You have one half of a spur pair inside a robot's wrist. Its mate has 38 teeth of module 2.5, 20°, 15 mm wide, at a centre distance of 117.5.

Your wheel goes on a shaft ground to 25.026, with a 4 × 4 × 10 key. It must also hold the inner ring of the bearing next to it, which has a 30 mm bore. From that ring's face, the mate's teeth run from 5 to 20 mm. Three fixed screw heads stand 4.25 mm out from the same plane, 38 mm from the axis. The pocket round the wheel is 151 across and 22 deep.

The wheel passes 35 N m at peak and turns at up to 2,740 rpm, in grease and in both directions. 40 a year.

The centre distance sets the teeth: 2·117.5/2.5 − 38 = 56. That makes the wheel 145 over its tips, 3 mm clear of the pocket all round.

The teeth are 15 wide like the mate's. A hub 36 across and 5 long reaches back to the bearing's inner ring. It holds the teeth off the fixed screw heads by 0.75 mm.

At 35 N m the tooth force is 500 N, only about 32 MPa at the root. Speed matters more: the pitch line runs at 20 m/s. So the blank is turned, hobbed and broached in 16MnCr5, case hardened, and then the bore and the flanks are ground to take out the hardening's distortion.

The bore is 25, which leaves 0.026 of shrink on the shaft. Over the toothed width that alone holds about 180 N m, so the key is a second safeguard.

The model, in FreeCAD:

```python
"""Idler wheel. z runs away from the bearing, from the near face of the teeth; the inner ring's face is at z = -5."""

import math
import FreeCAD as App
import Part
from FreeCAD import Vector


def polar(radius, angle):
    return radius * math.cos(math.radians(angle)), radius * math.sin(math.radians(angle))


MODULE = 2.5
BACKLASH = 0.2
IDLER_SEAT = (66, 98)
IDLER_GEAR_AT = 103
IDLER_WHEEL = 56
IDLER_HUB = (IDLER_SEAT[1] - IDLER_GEAR_AT, 36)  # each idler runs in two angular contact bearings, back to back; its gear's hub is pressed home on their inner rings
SHORT_KEY = (4, 4, 10)


def turned(start, hub, tip, end, bore, lead=0.5):
    """Revolves a lathe piece about z, with a lead-in on every edge that stands out."""
    points = [
        (hub - lead, start), (hub, start + lead), (hub, 0),
        (tip - lead, 0), (tip, lead), (tip, end - lead), (tip - lead, end),
        (bore + lead, end), (bore, end - lead), (bore, start + lead), (bore + lead, start),
    ]
    profile = [Vector(r, 0, z) for r, z in points]
    face = Part.Face(Part.makePolygon(profile + profile[:1]))
    return face.revolve(Vector(0, 0, 0), Vector(0, 0, 1), 360)


def keyway_top(shaft, wide):
    return shaft / 2 + (3.3 if wide > 4 else 1.8)


def keyway(shaft, wide, start, end):
    return Part.makeBox(keyway_top(shaft, wide), wide, end - start, Vector(0, -wide / 2, start))


def tooth_gap(module, teeth, backlash=BACKLASH):
    """(radius, half angle of the gap) from root to tip, as a 20 degree hob leaves it."""
    pitch, pressure = module * teeth / 2, math.radians(20)
    root, base = pitch - 1.25 * module, pitch * math.cos(pressure)
    involute = lambda angle: math.tan(angle) - angle
    radii = [(root + module * high, module * fillet_in) for high, fillet_in in ((0, 0.08), (0.8, 0), (2.3, 0))]
    return [(r, (math.pi * module + 2 * backlash) / (4 * pitch) - involute(pressure) + involute(math.acos(min(base / r, 1))) - narrower / r) for r, narrower in radii]


def toothed_bar(module, teeth, start, end):
    """A tooth stands on +x."""
    gap, edges = tooth_gap(module, teeth), []
    flanks = [[Vector(*polar(r, 360 * (k + 0.5) / teeth + side * math.degrees(a)), start) for r, a in gap[::side]] for k in range(teeth) for side in (-1, 1)]
    for flank, onward in zip(flanks, flanks[1:] + flanks[:1]):
        edges.append(Part.Arc(*flank).toShape())
        edges.append(Part.LineSegment(flank[-1], onward[0]).toShape())
    return Part.Face(Part.Wire(edges)).extrude(Vector(0, 0, end - start))


start, end = IDLER_HUB[0], 15
shaft = 25

wheel = turned(start, IDLER_HUB[1] / 2, MODULE * (IDLER_WHEEL + 2) / 2, end, shaft / 2)
# the seam of the turned faces lies in a tooth gap and in the keyway
wheel.rotate(Vector(0, 0, 0), Vector(0, 0, 1), 180 / IDLER_WHEEL)

# the hub is well inside the tooth roots, so the bar can run past both ends
wheel = wheel.common(toothed_bar(MODULE, IDLER_WHEEL, start - 1, end + 1))
wheel = wheel.cut(keyway(shaft, SHORT_KEY[0], start, end))

result = wheel.removeSplitter()
Part.show(result)
```
